At the lowest point of a sprayer's tank the liquid leaves through a filter, which users clean by hand. This neck carries the filter and its closure. 1,200 a year.

Measured from the tank's outer face:

- Tank: HDPE, 3 mm wall, 44 mm hole; permanently tight joint.
- Filter: a 38 mm thimble that reaches into the tank. Its skirt, 52 mm outside and 23.5 mm tall, must stand inside the neck, held between a ledge and the closure's seal.
- Closure: a union nut with a 64 x 3 mm thread presses a plate with a 2 mm rubber seal, 59.4 outside and 48.2 inside, on the neck's rim. The seal is squeezed by 0.4 mm.
- Liquid head 0.05 bar; pesticides and fertiliser.

The tank's material decides this one: HDPE, spin-welded, with a spigot that centres the neck in the 44 mm hole.

Heights add up from the filter. A 4 mm flange with a 40 mm bore is the ledge, and the thimble passes through it. Then come 0.1 mm of play, the 23.5 mm skirt and 0.4 mm of seal squeeze, which makes 28 mm. The bore above the flange is 56 mm at the rim, clear of the skirt.

The neck is moulded plain, with stock outside, and then turned and threaded. So no parting line crosses the thread, and the mould needs no slides. The thread runs over 17 mm and leaves a wall of about 2.2 mm under its root, ample for 0.05 bar. A 2 mm chamfer leads the nut on and leaves a rim 56 to 60 mm across for the seal. A 6 mm collar at the foot stays unthreaded.

The model, in CadQuery:

```python
"""Outlet neck. Spin-welded to the tank; thread 64 x 3"""

import cadquery as cq

TANK_WALL = 3
NECK_LEAD = 2
NECK_FLANGE_T = 4
COLLAR_H = 6
SPIGOT_T = 2
OUTLET_D = 64
OUTLET_H = 28
OUTLET_BORE = 40


def turned(profile):
    """Revolves corners (radius, z) about Z."""
    return cq.Workplane("XZ").polyline(profile).close().revolve(360, (0, 0, 0), (0, 1, 0))


def neck_spigot(opening):
    """It stands in the tank's opening while the neck is spin-welded."""
    return [(opening / 2, 0), (opening / 2 + 0.1, -TANK_WALL), (opening / 2 + SPIGOT_T - 0.3, -TANK_WALL), (opening / 2 + SPIGOT_T - 0.1, 0)]


def outlet_neck_moulding():
    """A neck on its welding flange, with stock on the thread."""
    r = OUTLET_D / 2
    neck = turned([*neck_spigot(OUTLET_BORE), (r + 0.7, 0), (r + 0.3, OUTLET_H), (r - 4, OUTLET_H), (r - 4.3, NECK_FLANGE_T), (OUTLET_BORE / 2 + 0.1, NECK_FLANGE_T)])
    return (
        neck.edges("%CIRCLE")
        .filter(lambda e: abs(e.Center().z - NECK_FLANGE_T) < 0.01 and abs(e.radius() - (r - 4.3)) < 0.01)
        .fillet(1.5)
    )


OUTLET_NECK_SIDE = [(OUTLET_D / 2 - NECK_LEAD, OUTLET_H), (OUTLET_D / 2, OUTLET_H - NECK_LEAD), (OUTLET_D / 2, COLLAR_H), (OUTLET_D / 2 + 1, COLLAR_H)]

result = outlet_neck_moulding().cut(turned([*OUTLET_NECK_SIDE, (OUTLET_D / 2 + 1, OUTLET_H)]))
```
